We need the middle gear of a toy's lifting train. It takes motion from an 8-tooth pinion and passes it to a 26-tooth wheel, reducing 3.25:1 at each mesh. Both neighbours are nylon, module 0.6, 20°, on axes 10.2 mm from this one. Pinions in this train are shifted by +0.4, wheels by −0.4.

The gear turns on a fixed 2 mm steel pin between two housing seats, at 0 and 7.2 mm along the pin. The driving pinion spans −0.3 to 3.5 mm; a larger gear beside it ends at −0.3 mm. The driven wheel spans 3.8 to 6.6 mm, but slides back by 0.7 mm whenever an overload clutch slips, and must stay in mesh.

Tooth loads at slip are about 3 N from the driver and 8 N on the driven wheel. Speed is about 130 rpm, in grease. Volume: 200,000 a year.

Two reductions of 3.25:1 with these neighbours call for a 26-tooth wheel and an 8-tooth pinion in one piece. Acetal is chosen because both neighbours are nylon, and unlike plastics wear each other less.

The wheel lies from 0.2 to 2.8 mm, inside the driving pinion's face. The pinion runs on to 7.0 mm. When the clutch slips, the driven wheel comes back to 3.1 mm, still wholly on the pinion and 0.3 mm clear of the large wheel. Total end play is 0.4 mm, half of it toward the driven wheel, so that gap can shrink to 0.1 mm.

A recess 1.2 mm deep between hub and rim leaves a 1.4 mm web, so the wheel cools more evenly and stays rounder. The bore is 2.12 mm to run freely on the pin, with 0.8 mm of wall under the pinion's roots.

The part in CadQuery (millimetres):

```python
"""Lift gear. z runs along the pin; the housing seat at the brief's 0 lies at z = 1.8."""

import math
import cadquery as cq

PIN = 2
MODULE, SHIFT, BACKLASH = 0.6, 0.4, 0.07
PINION = 8
LIFT_GEAR = 26


def polar(radius, degrees):
    a = math.radians(degrees)
    return radius * math.cos(a), radius * math.sin(a)


def gear(count, z0, z1):
    """An involute wheel with a tooth on +x. Pinions are shifted out by as much as their wheels are shifted in."""
    shift, pressure = SHIFT if count == PINION else -SHIFT, math.radians(20)
    base, root = MODULE * count / 2 * math.cos(pressure), MODULE * (count / 2 - 1.25 + shift)
    tip = MODULE * (count / 2 + (0.85 if count == PINION else 1) + shift)

    def involute(a):
        return math.tan(a) - a

    def half(r):
        thickness = (math.pi / 2 + 2 * shift * math.tan(pressure) - BACKLASH / MODULE) / count
        return math.degrees(thickness + involute(pressure) - involute(math.acos(min(base / r, 1))))

    profile = cq.Workplane("XY", origin=(0, 0, z0))
    for k in range(count):
        rise, fall = (
            [polar(r, 360 * k / count + side * half(r)) for r in (root, base, (base + tip) / 2, tip)]
            for side in (-1, 1)
        )
        profile = profile.lineTo(*rise[0]) if k else profile.moveTo(*rise[0])
        profile = (
            profile.lineTo(*rise[1])
            .threePointArc(rise[2], rise[3])
            .lineTo(*fall[3])
            .threePointArc(fall[2], fall[1])
            .lineTo(*fall[0])
        )
    return profile.close().extrude(z1 - z0)


def dished(count, z0, z1, hub):
    """A gear with a recess between hub and rim in its lower face."""
    recess = (
        cq.Workplane("XY", origin=(0, 0, z0))
        .circle(MODULE * (count - 7) / 2)
        .circle(hub / 2)
        .extrude(z1 - 1.4 - z0)
    )
    return gear(count, z0, z1).cut(recess)


bore = cq.Workplane("XY", origin=(0, 0, 1)).circle((PIN + 0.12) / 2).extrude(8)

result = dished(LIFT_GEAR, 2, 4.6, 4.6).union(gear(PINION, 4.6, 8.8)).cut(bore)
```
